- Closes the housing of the elbow motor on a robot arm, and comes off when the motor's plugs need attention.
- Datum: motor axis, looking at the opening. The housing's flat rim is round at one end, radius 80 mm. Its top edge is level at +80, its front edge lies at -128, and its underside rises toward the front at 40°. The front corners have radii of 30 mm above and 20 below.
- The rim is about 5.4 mm wide, with M4 threads 10 deep in bosses at (0, -74), (74, 0), (0, 74), (-84, 74), (-122, 32) and (-80, -29.5).
- A soft gasket, 1 mm thick when tightened, lies between.
- IP54. The outer face sweeps past cables and clothing, so nothing may stand proud of it.
- It rides on the moving arm and should be light.
- 300 a year.

A flat lid is enough, since the housing is deep and the rim is plane. The demand for a smooth outside settles the thickness. A countersink 9 mm across over a 4.5 mm hole is 2.25 mm deep. It would break through a 2 mm sheet, while 4 mm leaves 1.75 mm of full hole below it.

Aluminium 5052 sheet keeps the lid to about 0.3 kg, a third of the same lid in steel. A laser cuts the outline without tooling, and the six holes are drilled and countersunk in a jig.

The outline follows the rim and overhangs it by 0.5 mm all round, which hides small errors of the cast edge. The lid is deburred and painted.

The part in OpenSCAD (millimetres):

```openscad
// Motor lid.

$fn = 360;
eps = 0.01;

CLEAR = 4.5; // M4

CHIN = 40;
POD_R = 80;
POD_FRONT = -128;
POD_HOLES = [
    [0, 6 - POD_R],
    [POD_R - 6, 0],
    [0, POD_R - 6],
    [-84, POD_R - 6],
    [POD_FRONT + 6, 32],
    [-80, -29.5]
];

THICK_LID = 4;
SINK = 9;

// Round about the axis at the rear, level on top, and sloping down from the front.
module teardrop(r, front, corner, nose) {
    nose_x = front + nose;
    // The chin line touches both the nose and the rear circle.
    nose_y = -(r - nose + nose_x * sin(CHIN)) / cos(CHIN);

    hull() {
        circle(r);
        translate([front + corner, r - corner]) circle(corner);
        translate([nose_x, nose_y]) circle(nose);
    }
}

module pod(grow = 0) {
    teardrop(POD_R + grow, POD_FRONT - grow, 30 + grow, 20 + grow);
}

module sunk_holes(points, thick, clear = CLEAR, sink = SINK) {
    depth = (sink - clear) / 2; // 90 degree countersink

    for (p = points)
        translate(p) {
            translate([0, 0, -eps])
                cylinder(h = thick + 2 * eps, d = clear);
            translate([0, 0, thick - depth])
                cylinder(h = depth + eps, r1 = clear / 2, r2 = sink / 2 + eps);
        }
}

difference() {
    linear_extrude(THICK_LID) pod(0.5);
    sunk_holes(POD_HOLES, THICK_LID);
}
```
